Between the door's upright and the corner post, the end wall of a greenhouse needs a foot that its cladding can be screwed to.

- Clear length between upright and post: 1,793 mm. Heights are from the floor.
- The wall's steel frame is 38 mm deep. The part lies flush with its outer face.
- The lowest 16 mm belongs to plates, welds and foam tape.
- Cladding screws enter the outer face at 86 mm. Measured from the upright, they stand at 137, 595, 1,198 and 1,657 mm.
- A bracket at each end rests on top, 156 mm above the floor, with its screw 40 mm from the upright or post.
- Screws: No. 12, 32 mm long.
- Wind: about 200 N/m, in or out.
- The ground is wet. Two parts go left of a door and two right in each house, 1,200 a year.

Cedar takes wood screws on two faces and lasts in the wet. The brackets and the floor gap fix the height at 140 mm, and the frame's depth fixes the thickness at 38 mm. Wind is no trouble: 200 N/m over 1.79 m gives 80 N·m, or 2.4 MPa.

The board is 1,789 mm long, which leaves 2 mm at each end to drop it in between steel that may stand slightly out of true.

Its four outer pilots are symmetric about the middle, and so are the two on top. One board therefore fits left and right of the door. All are 4 mm across and 33 mm deep; those in the face stop 5 mm short of the back. The board is sawn, drilled and painted before it is packed, so the builder needs no marking out.

The part in CadQuery (millimetres):

```python
"""Gable board.

x = 0 is the board's middle and z = 0 its underside, 16 mm above the floor; +Y is the outer face.
UPRIGHT_X, SILL_X and SILL_SCREWS are measured from the middle of the end wall.
"""

import cadquery as cq

SPAN = 4877
POST_D = 42.4
HALF = SPAN / 2
POST_R = POST_D / 2
PILOT_D = 4
PILOT_DEPTH = 33
BRACKET_HOLE = 40
BOARD_T = 38
RUN_GAP = 2
SQUARE, UPRIGHT_X = 38, 605
SILL_H = 140
PANEL_W = 1219
OUTER_X = UPRIGHT_X + SQUARE / 2
SILL_L, SILL_X = HALF - POST_R - OUTER_X, (HALF - POST_R + OUTER_X) / 2
SILL_SCREWS = [SILL_X + side * at for side in (-1, 1) for at in (SILL_X - PANEL_W, 760)]

board = (
    cq.Workplane("XY")
    .box(SILL_L - 2 * RUN_GAP, BOARD_T, SILL_H, centered=(True, True, False))
    .faces(">Y")
    .workplane(origin=(0, 0, SILL_H / 2))
    .pushPoints([(x - SILL_X, 0) for x in SILL_SCREWS])
    .hole(PILOT_D, PILOT_DEPTH)
    .faces(">Z")
    .workplane(origin=(0, 0, 0))
    .pushPoints([(side * (SILL_L / 2 - BRACKET_HOLE), 0) for side in (-1, 1)])
    .hole(PILOT_D, PILOT_DEPTH)
)

result = board
```
